A plunger gauge is held in its stand by this tube, which also houses the spindle's lower bearing. Stands clamp on 8 mm h6 and need at least 14 mm of cylinder.

Measure from the shoulder where the tube meets the gauge's body. Above it, the body offers an M7 x 0.5 thread that ends 5.8 mm up at the axis. A 7 mm rubber washer on the spindle must land on the tube's inner end, 6.0 mm up. Below the shoulder, a bearing bush 5.4 mm across reaches from 11.1 to 16.1 mm down. The 4 mm spindle runs through it, and at full travel a 5.1 mm contact point rises against the bush's lower end.

A hand can push the point up with 100 N. With the tube clamped, a 50 N side knock can hit the gauge 48.5 mm above the shoulder. The air is dusty and hands are oily; 20,000 are needed a year.

Clamping wear, oily hands and an h6 diameter point to 303 stainless, turned from bar and ground on the outside.

The 8 mm cylinder is 15.7 mm long, followed by a 1.8 mm tapered nose that finds the clamp's bore. Inside, a 5.5 mm bore takes the bush with 0.1 mm of play, so that it can be bonded in line with the upper bearing. The bore ends in a shoulder at 4.5 mm. The 100 N push therefore presses the bush against steel and does not rely on the bond. The bush sits 1.4 mm inside the nose, and the contact point enters that recess.

A 1.1 mm relief behind the shoulder lets the thread be cut cleanly and the shoulder seat fully. Its 6.3 mm neck is the weakest section: 50 x 48.5 = 2,425 N·mm gives 134 MPa, without counting the shoulder's support. The inner end stands 0.2 mm proud of the body, so the washer lands on the stem.

The model, in FreeCAD:

```python
"""Stem, upright: z = 0 is the nose's lower end, and the shoulder lies at z = STEM_L, 17.5 mm up."""

import FreeCAD as App
import Part
from FreeCAD import Vector

LEAD = 0.3
STROKE = 7  # the 6.5 range and its overtravel
SPINDLE_BARE = 5.6
STEM_D, STEM_L, STEM_NOSE, STEM_NOSE_D = 8, 17.5, 1.8, 6.7  # 8 h6 clamping stem of ISO 463
STEM_THREAD = 7
STEM_THREAD_L = 6
STEM_RELIEF_D = 6.3
STEM_BORE, BUSH_D, BUSH_L = 4.5, 5.5, 5
RECESS = STROKE - SPINDLE_BARE  # the point enters the stem and stops on the bush
RELIEF_W = 1.1


def turned(outline):
    """A round piece from its (radius, z) outline."""
    points = [Vector(radius, 0, z) for radius, z in outline]
    face = Part.Face(Part.makePolygon(points + points[:1]))
    return face.revolve(Vector(0, 0, 0), Vector(0, 0, 1), 360)


r, thread_r, relief, top = STEM_D / 2, STEM_THREAD / 2, STEM_RELIEF_D / 2, STEM_L + STEM_THREAD_L

result = turned([(BUSH_D / 2, 0), (STEM_NOSE_D / 2, 0), (r, STEM_NOSE), (r, STEM_L), (relief, STEM_L), (relief, STEM_L + RELIEF_W),
                 (thread_r, STEM_L + RELIEF_W), (thread_r, top - LEAD), (thread_r - LEAD, top),
                 (STEM_BORE / 2, top), (STEM_BORE / 2, RECESS + BUSH_L), (BUSH_D / 2, RECESS + BUSH_L)])
Part.show(result)
```
